The milking station needs blank plates at its end face to carry rating and safety labels, so that labels can be changed by swapping a plate. Each one screws flat onto the front of an upright 100 wide. There are four M5 threads for it, 64 apart across and 292 apart in height, centred on the upright. Screws are button heads 9.5 across. We want a clear field of at least 80 x 250 for the labels, and nothing may stick out past the upright's sides. People brush past it and it's hosed every day. Two go on each station, so 2,000 a year.

A flat plate does the whole job: 92 x 336 x 2 in 304, laser cut, with no bends. The width leaves 4 mm of the upright showing on each side, so small errors in the threads never push an edge past it.

The four holes are 5.5, the normal clearance for M5, at 32 either side of the centre line and 146 above and below the middle. That leaves 22 mm to the top and bottom edges. Between the upper and lower screw heads there are 292 - 9.5 = 282.5 mm of free height over the full 92 width, which takes the 80 x 250 field.

People pass close by, so the corners have a radius of 10. Stainless needs no coating that washing could lift under a label.

The model, in build123d:

```python
"""Strip plate."""

from build123d import *

CLEAR = {3: 3.4, 4: 4.5, 5: 5.5, 6: 6.6, 8: 9, 10: 11, 12: 13.5}  # ISO 273, medium
WALL_X = 540
TRAY_Z = 118
CORNER_POST_W, CORNER_POST_D, STRIP_ZS, STRIP_H = 100, 50, (815, 1683), 336
UP = (0, 0, 1)
DOWN = (0, 0, -1)
EAST = (1, 0, 0)
SOUTH = (0, -1, 0)
HOME = Location()
HANG = (Align.CENTER, Align.CENTER, Align.MAX)


def plan(z):
    """A level sketch plane: x, y."""
    return Plane.XY.offset(z)


def rect(u0, v0, u1, v1):
    return [(u0, v0), (u1, v0), (u1, v1), (u0, v1)]


def spots(normal, points, frame=HOME):
    """Places whose z looks along normal: a screw's head stands on that side."""
    return [frame * Plane(p, x_dir=EAST if normal in (UP, DOWN) else Vector(UP).cross(Vector(normal)), z_dir=normal).location for p in points]


def outline(plane, corners):
    """A sketch through corners (u, v) or (u, v, radius)."""
    with BuildSketch(plane) as sketch:
        flat = [c[:2] for c in corners]
        clockwise = sum(a[0] * b[1] - b[0] * a[1] for a, b in zip(flat, flat[1:] + flat[:1])) < 0
        Polygon(*(flat[::-1] if clockwise else flat), align=None)
        for c in corners:
            if len(c) > 2 and c[2]:
                fillet(sketch.vertices().sort_by_distance((c[0], c[1], 0))[0], c[2])
    return sketch.sketch


def plate(plane, corners, thickness, mode=Mode.ADD):
    extrude(outline(plane, corners), thickness, dir=plane.z_dir, mode=mode)


def rounded(corners, radius):
    return [(*c[:2], radius) for c in corners]


def holes(places, d, depth=14, frame=HOME):
    """Holes that go down from places; frame is where the piece stands among them."""
    with Locations(*[frame.inverse() * at * Pos(0, 0, 0.01) for at in places]):
        Cylinder(d / 2, depth + 0.01, align=HANG, mode=Mode.SUBTRACT)


CORNER_POST = Pos(WALL_X - CORNER_POST_W / 2, CORNER_POST_D / 2, TRAY_Z)
STRIPS = spots(SOUTH, [(CORNER_POST.position.X, 0, z) for z in STRIP_ZS])
STRIP_SCREWS = [at * Pos(u, v, 2) for at in STRIPS for u in (-32, 32) for v in (22 - STRIP_H / 2, STRIP_H / 2 - 22)] + spots(SOUTH, [(CORNER_POST.position.X, 0, 1330)])

with BuildPart() as p:
    plate(plan(0), rounded(rect(-46, -STRIP_H / 2, 46, STRIP_H / 2), 10), 2)
    holes(STRIP_SCREWS[:4], CLEAR[5], frame=STRIPS[0])

result = p.part
```
